- Upright of a floor-mounted lifting arm: carries the slewing joint above the floor.
- Datum: the tube's foot, on its axis. It is welded to a flat base plate at 0 and to a flange at 575 mm.
- The flange has a 205 mm bore and M12 holes on a 270 mm circle; the tube must land between them.
- Four ribs meet it outside at 45° to the base's sides, with tips at 330 mm. A flat ring backs them inside at that height.
- At the back, a round collar of 127 mm outside diameter is welded in, axis at 420 mm. A hand and an air union pass through it.
- Load: 10 kN m bending from any direction, the same at every height.
- Indoors, dusty. 60 a year.

The moment can come from any side, so a round tube wastes nothing. I take 222.25 mm pipe with a 7.94 mm wall. Its 206 mm bore just clears the flange's, and its outside stays well within the screws.

In the plain tube the stress is 10 kN m / 277,000 mm³, or 36 MPa. The weak section is the hand hole. With 127.25 mm cut from one wall the modulus falls to about 147,000 mm³, and the nominal stress rises to 68 MPa before the welded collar helps. S355 leaves room for the peak at the hole's edge and for the welds at the rib tips.

The pipe is sawn square to 575 mm, since both ends are welded to flat faces. The hole is milled through the rear wall only, with 0.25 mm of play on the collar.

The model, in build123d:

```python
"""Pedestal tube."""

from build123d import *

T8 = 7.94
WELD_FIT = 0.25
PIPE_D = 222.25
PEDESTAL_LENGTH = 575
PEDESTAL_WALL = T8
HATCH_HEIGHT = 420
HATCH_D = 127
DOWN = (Align.CENTER, Align.CENTER, Align.MAX)


def seat(origin, z_dir=(0, 0, 1), x_dir=None):
    """A place, by its origin and the ways of its z and x."""
    return Location(Plane(origin, x_dir=x_dir, z_dir=z_dir))


def drill(places, diameter, deep):
    with Locations(*places):
        Cylinder(diameter / 2, deep, align=DOWN, mode=Mode.SUBTRACT)


diameter = PIPE_D
wall = PEDESTAL_WALL
length = PEDESTAL_LENGTH
holes = [(HATCH_HEIGHT, HATCH_D + WELD_FIT)]

with BuildPart() as tube:
    with BuildSketch():
        Circle(diameter / 2)
        Circle(diameter / 2 - wall, mode=Mode.SUBTRACT)
    extrude(amount=length)
    for z, hole in holes:
        drill([seat((diameter / 2, 0, z), (1, 0, 0))], hole, diameter / 4)

result = tube.part
```
